Two round plates of a wafer robot's turning frame lie 281 mm apart, joined by a spine on one side; this part joins them on the other, where each has two M3 clearance holes, at (65, 5) and (65, 19) mm from the axis. Along its length it may have to take the lift's whole peak force of 200 N, and it carries a bright 18 × 7 mm reflector, upright on its outer face, with M2 screws at y = 4 mm, 25 and 37 mm above the lower plate, and an M3 cable clip, screwed on at y = 20.5 mm, 137 mm up on its inner face. Fixed optical sensors, which answer to anything bright within 7 mm, look at it as it sweeps past, and fixed wires begin 75 mm from the axis; 200 are needed a year.

The load is small: 200 N on a 6 × 24 mm section is 1.4 MPa. The width comes from the two end screws, 14 mm apart, which keep the bar from turning, with 5 mm from each screw's axis to the edge. Its outer corner sweeps at 72.1 mm, inside the wires.

Flat aluminium bar needs little milling. The ends are cut to 281 mm, as they set the plates' distance on this side, and each gets two M3 threads 8.5 mm deep, drilled in a jig. The reflector's M2 and the clip's M3 threads run right through the 6 mm.

The bar is anodised black. Bare aluminium would answer the sensors over its whole width, and the reflector's edge would no longer mark the angle.

The part in FreeCAD (millimetres):

```python
"""Tie bar."""

import FreeCAD as App
import Part
from FreeCAD import Vector

PITCH = {2: 0.4, 2.5: 0.45, 3: 0.5, 4: 0.7, 5: 0.8, 6: 1, 8: 0.75, 10: 1, 12: 1, 20: 1}  # fine from M8
THETA_SENSOR_Z = 76
ROTARY_T = 8
FLOOR_Z = 37
TOP_PLATE_Z = 326
FRAME_Z = FLOOR_Z + ROTARY_T
FRAME_H = TOP_PLATE_Z - FRAME_Z
TIE_BAR_X, TIE_BAR, TIE_BAR_SCREWS, REFLECTOR_Y = 62, (6, 24), (5, 19), 4
REFLECTOR_HOLE_X = 6
CLIP_REACH = 8
LOOP_YS = (-47.5, 28.5)
LOOP_HEAD_Z = 182


def tapped_through(m, y, z):
    """A threaded hole across the thickness of the bar."""
    return [Part.makeCylinder(m / 2, TIE_BAR[0] + 2, Vector(TIE_BAR_X - 1, y, z), Vector(1, 0, 0))]


def tapped(m, place, direction, length):
    """A blind threaded hole: the thread, the core hole below it and the drill point."""
    core = round(m - PITCH[m], 2)
    depth = length + 3 * PITCH[m]
    return [
        Part.makeCylinder(m / 2, length, place, direction),
        Part.makeCylinder(core / 2, depth, place, direction),
        Part.makeCone(core / 2, 0, 0.3 * core, place + direction * depth, direction),
    ]


TIE_SCREWS = [(TIE_BAR_X + TIE_BAR[0] / 2, y) for y in TIE_BAR_SCREWS]

# clip
holes = tapped_through(3, LOOP_YS[1] - CLIP_REACH, LOOP_HEAD_Z - FRAME_Z)

# reflector
for offset in (-REFLECTOR_HOLE_X, REFLECTOR_HOLE_X):
    holes += tapped_through(2, REFLECTOR_Y, THETA_SENSOR_Z - FRAME_Z + offset)

# foot and head
for x, y in TIE_SCREWS:
    holes += tapped(3, Vector(x, y, 0), Vector(0, 0, 1), 8.5)
    holes += tapped(3, Vector(x, y, FRAME_H), Vector(0, 0, -1), 8.5)

bar = Part.makeBox(*TIE_BAR, FRAME_H, Vector(TIE_BAR_X, 0, 0))
for hole in holes:
    bar = bar.cut(hole)

result = bar
Part.show(result)
```
